- Rear half of a hollow swivelling nozzle ball. Air enters through it and leaves by a spout of 30 bore in the front half.
- Datum: the ball's centre. The front half is 304, 80 across outside with a 0.8 wall, and ends at the centre plane.
- The ball rests in a 22° plastic cone, which touches it 15 behind the centre.
- A sponge ring brakes and seals it, from 7.5 ahead of the centre onward.
- Swivel: 45° every way. No edge may scrape the cone or reach the ring.
- A filter lies 62 behind the centre.
- Flow: 64 m³/h, with little loss at the inlet.
- Clean air; the surface must stay smooth for years of aiming by hand.
- Quantity: 2,880 a year.

An inlet simply cut into a sphere would leave a sharp edge on the running surface, and at full swivel that edge would scrape the plastic cone. So the back is turned in and made flat, 29.75 behind the centre. The inlet's edge then lies √(22.5² + 29.75²) = 37.3 from the centre, 2.7 inside the sphere, and passes the cone without touching.

True sphere runs from the centre plane back through 45°, followed by a 5 mm radius. At full swivel the end of the sphere just comes up to the level of the centre, and the ring starts 7.5 further on. It always seals on good surface.

The inlet is 45 across, 2.25 times the spout's area, so with the nozzle straight, air enters at under half the jet's speed.

I spin it from 0.8 mm stainless 304, to match the front half for welding. The shape widens all the way to its mouth and comes off a solid former. The seam is polished away.

The part in FreeCAD (millimetres):

```python
"""Ball back. Its back is turned in and flat, so that the inlet's cut edge lies inside the sphere and passes clear of the seat."""

import math
import FreeCAD as App
import Part
from FreeCAD import Vector

BALL_D = 80
BALL_T = 0.8
BALL_INLET = 45
INLET_ROUND, INLET_ANGLE = 5, 45  # the ball's back turns in by this radius, so far from its pole
Z = Vector(0, 0, 1)


def polar(centre, radius, angle):
    """Point in the XZ plane, at an angle from straight below the centre."""
    a = math.radians(angle)
    return centre + Vector(radius * math.sin(a), 0, -radius * math.cos(a))


def arc(centre, radius, start, end):
    """Arc in the XZ plane between two angles from straight below the centre."""
    points = [polar(centre, radius, a) for a in (start, (start + end) / 2, end)]
    return Part.Arc(*points).toShape()


centre = polar(Vector(), BALL_D / 2 - INLET_ROUND, INLET_ANGLE)
edges = []
for t in (0, BALL_T):
    inlet = Vector(BALL_INLET / 2, 0, centre.z - INLET_ROUND + t)
    edges += [
        Part.LineSegment(inlet, polar(centre, INLET_ROUND - t, 0)).toShape(),
        arc(centre, INLET_ROUND - t, 0, INLET_ANGLE),
        arc(Vector(), BALL_D / 2 - t, INLET_ANGLE, 90),
    ]

# the cut edge at the inlet and the rim
inlet = Vector(BALL_INLET / 2, 0, centre.z - INLET_ROUND)
edges.append(Part.LineSegment(inlet, inlet + Z * BALL_T).toShape())
edges.append(Part.LineSegment(Vector(BALL_D / 2, 0, 0), Vector(BALL_D / 2 - BALL_T, 0, 0)).toShape())

section = Part.Face(Part.Wire(Part.sortEdges(edges)[0]))
result = section.revolve(Vector(), Z, 360)
Part.show(result)
```
